An air cylinder pushes a bar sideways against a product to clamp it. Between the cylinder's post and the bar sits this part, which also sets the bar for products of different width.

Datum: midway between the post's two screws, on the post's top face; the product lies to the left.
- Post: top face from 5 left to 12 right, 44 wide; M3 screws from above at 16 to each side of the middle
- Bar: screwed on from the left with two M3, 16 apart, 4 above the datum. In its basic setting its back is 11 left
- Setting range: at least 15 toward the product and 3 away from it
- A sliding frame passes overhead, 9 above the datum
- Force: 40 N at most
- Volume: 200 a year

The frame overhead leaves 9 mm, so the plate is 8 mm thick and nothing may stand above it. It is milled from 6061-T6, 34 × 60 mm.

Slots make the setting. Each has a through width of 3.4 mm and a 6.5 mm wide step, 3.5 deep, in which the M3 heads sink out of the frame's way. The screws can move 19.5 mm along them: over 15 toward the product and over 3 away. There are three such slots, and the outer two take the post's screws.

Friction holds the setting. Two M3 screws at about 1 kN each and a friction of 0.15 hold 300 N, against 40 N of push.

The bar's threads are cut into the left edge in a jig, 7 mm deep at mid-thickness. They lie between the slots, so neither breaks into the other.

The part in CadQuery (millimetres):

```python
"""Pusher plate. Its slots set the push bar to the product's width. Origin: between its screws."""

import cadquery as cq


def both(half, middle=0):
    return middle - half, middle + half


THREAD_PITCH = {3: 0.5, 4: 0.7, 5: 0.8, 6: 1, 8: 1.25}
CLEARANCE = {3: 3.4, 4: 4.5, 5: 5.5, 6: 6.6, 8: 9}
COUNTERBORE = {3: 6.5, 4: 8, 5: 9.5, 6: 11}
SUNK = {3: 3.5, 4: 4.5, 5: 5.5, 6: 6.5}
PUSHER_X = 81
PUSHER_SCREW_Y = both(16)
COMB_T = 8
BAR_X = 70
BAR_SCREW_Y = both(8)


def tapped(size, depth):
    """The thread at its major diameter; the tap drill runs on three pitches."""
    core, floor = round(size - THREAD_PITCH[size], 1), depth + 3 * THREAD_PITCH[size]
    return (
        cq.Workplane("XY")
        .polyline([
            (0, 0),
            (0, size / 2),
            (depth, size / 2),
            (depth, core / 2),
            (floor, core / 2),
            (floor + 0.18 * core, 0),
        ])
        .close()
        .revolve(360, (0, 0, 0), (1, 0, 0))
    )


left = BAR_X - PUSHER_X
slots = [(6, y) for y in (*PUSHER_SCREW_Y, 0)]

plate = (
    cq.Workplane("XY", origin=(left, 0, 0))
    .box(23 - left, 60, COMB_T, centered=(False, True, False))
    .edges("|Z")
    .fillet(2)
    .faces(">Z")
    .workplane(origin=(0, 0, COMB_T))
    .pushPoints(slots)
    .slot2D(26, COUNTERBORE[3])
    .cutBlind(-SUNK[3])
    .faces(">Z")
    .workplane(origin=(0, 0, COMB_T))
    .pushPoints(slots)
    .slot2D(26 - COUNTERBORE[3] + CLEARANCE[3], CLEARANCE[3])
    .cutThruAll()
)
for y in BAR_SCREW_Y:
    plate = plate.cut(tapped(3, 7).translate((left, y, COMB_T / 2)))

result = plate
```
